Air drives this piston and its rod 5.3 mm to and fro in a small cylinder. The datum is the rear face of the piston head; forward is toward the load.

- Bore: 12.015 mm. Besides the seal, only a plastic guide ring may touch it: 10.2 mm inside, 11.85 mm outside, 1.4 mm wide.
- Seal: 12 × 8 × 1.4 mm, its groove ending at least 0.7 mm behind the head's front face.
- A rubber stop ring, 4.8 mm inside and 1.8 mm thick, rests against that front face at 5.4 mm.
- Behind the datum, a magnet carrier with a 3 mm H7 hole, 2.3 mm deep, must be held without a screw.
- The rod runs in a 6 mm bush and must enter a 6 mm lip seal from its tip.
- Rod tip at 25 mm: M3 thread, 6 mm deep, and a hold for a 5 mm spanner.
- Thrust: 113 N at 1 MPa.
- Quantity: 20,000 a year.

Head and rod are one turned piece of stainless 303, so there is no joint between them to loosen or leak. The rod is ground to 5.97 mm for the bush.

The head is 11.6 mm in diameter, 0.2 mm a side clear of the bore, and the guide ring touches first. Its groove is 1.5 mm wide. The seal groove is 1.8 mm wide with an 8 mm root, and ends 0.8 mm behind the front face. A 4.8 mm neck in the rod traps the stop ring.

The tail is 3.03 mm in diameter, at most 0.01 mm under, and 2.2 mm long. In an H7 hole that gives 0.01 to 0.03 mm of press.

Thirty-degree ramps at the rod's tip and at the feet of the spanner flats lead the lip seal on without cutting it. The smallest section that carries the thrust is the countersunk tip, about 10 mm²: 113 N makes 11 MPa there.

CAD program (build123d, mm):

```python
"""Piston. Head and rod in one piece; z = 0 is the rear face of the head."""

from math import radians, tan
from build123d import *

BORE = 12
TAIL_PRESS = 0.03
RUN = 0.03  # off the rod, for its bush
EDGE = 0.2
LEAD_IN = 0.3
SEAL_RAMP = 30  # degrees, wherever a seal passes
PITCH = {2: 0.4, 3: 0.5, 4: 0.7, 5: 0.8}  # ISO metric coarse threads
TAP_LEAD = {d: 1.5 * pitch for d, pitch in PITCH.items()}  # of a bottoming tap, form E: a thread runs out this far past its full depth
LENGTH = 28
END_WALL = 2.2
DRILL_ANGLE = 140
ROD_D = 6
ROD_PROUD = 3.5
ROD_THREAD, ROD_MOUTH = 3, 3.9  # ISO M3, for the load, and its countersink
ROD_THREAD_DEPTH = 6 + TAP_LEAD[ROD_THREAD]
ROD_CORE, ROD_CORE_DEPTH = 2.5, 7.8
ROD_RAMP = 0.5
FLATS, FLATS_L = 5, 3  # for a 5 mm spanner
PISTON_D = 11.6
REAR_LAND, MIDDLE_LAND, FRONT_LAND = 0.6, 0.7, 0.8
WEAR_ROOT = 10.2
WEAR_W = 1.5
PISTON_SEAL_ROOT = 8
PISTON_SEAL_GROOVE = 1.8
NECK_D = 4.8
CUSHION_T = 1.8
TAIL_D, TAIL_L = 3, 2.2
WEAR_AT = REAR_LAND  # along the piston, from the rear face of its head
SEAL_AT = WEAR_AT + WEAR_W + MIDDLE_LAND
HEAD_L = SEAL_AT + PISTON_SEAL_GROOVE + FRONT_LAND
MAGNET_T = 1.5
ADAPTOR_FLANGE = 1.9
MAGNET_PLAY = 0.1  # round the hub and along it: the adaptor is pressed home without loading the magnet
ADAPTOR_HUB_L = MAGNET_T + MAGNET_PLAY
PAD_PROUD = 0.8
ADAPTOR_Z = END_WALL + PAD_PROUD
PISTON_Z = ADAPTOR_Z + ADAPTOR_FLANGE + ADAPTOR_HUB_L
ROD_TIP = LENGTH + ROD_PROUD - PISTON_Z
UP = (Align.CENTER, Align.CENTER, Align.MIN)


def slope(angle):
    return tan(radians(angle))


def half_section(*points):
    """The outline of a round piece, as (diameter, z) corners, to be revolved about z."""
    with BuildSketch(Plane.XZ) as section:
        with BuildLine():
            Polyline(*[(d / 2, z) for d, z in points], close=True)
        make_face()
    return section.sketch


rod = ROD_D - RUN
with BuildPart() as piston:
    Cylinder(PISTON_D / 2, HEAD_L, align=UP)
    chamfer(edges().sort_by(Axis.Z)[0], LEAD_IN)
    chamfer(edges().sort_by(Axis.Z)[-1], EDGE)
    # Rod, with a ramp that leads the rod seal on
    revolve(half_section((0, HEAD_L), (rod, HEAD_L), (rod, ROD_TIP - ROD_RAMP), (rod - 2 * ROD_RAMP * slope(SEAL_RAMP), ROD_TIP), (0, ROD_TIP)), Axis.Z)
    # Tail, for the adaptor
    with Locations((0, 0, -TAIL_L)):
        Cylinder((TAIL_D + TAIL_PRESS) / 2, TAIL_L, align=UP)
    chamfer(edges().sort_by(Axis.Z)[0], LEAD_IN)
    # Grooves for the wear ring, the piston seal and the rod cushion
    for root, at, width in ((WEAR_ROOT, WEAR_AT, WEAR_W), (PISTON_SEAL_ROOT, SEAL_AT, PISTON_SEAL_GROOVE), (NECK_D, HEAD_L, CUSHION_T)):
        revolve(half_section((root, at), (BORE, at), (BORE, at + width), (root, at + width)), Axis.Z, mode=Mode.SUBTRACT)
    # Thread for the load
    with Locations((0, 0, ROD_TIP)):
        CounterSinkHole(ROD_THREAD / 2, ROD_MOUTH / 2, ROD_THREAD_DEPTH, 90)
    revolve(half_section((0, ROD_TIP), (ROD_CORE, ROD_TIP), (ROD_CORE, ROD_TIP - ROD_CORE_DEPTH),
                         (0, ROD_TIP - ROD_CORE_DEPTH - ROD_CORE / 2 / slope(DRILL_ANGLE / 2))), Axis.Z, mode=Mode.SUBTRACT)
    # Spanner flats; each runs out in a ramp, over which the rod seal slides on
    with BuildSketch(Plane.XZ.shift_origin((0, 0, ROD_TIP))):
        with BuildLine():
            Polyline((FLATS / 2, 0), (FLATS / 2, -FLATS_L), (ROD_D / 2, -FLATS_L - (ROD_D - FLATS) / 2 / slope(SEAL_RAMP)), (ROD_D / 2, 0), close=True)
        make_face()
        mirror(about=Plane.YZ)
    extrude(amount=ROD_D / 2, both=True, mode=Mode.SUBTRACT)

result = piston.part
```
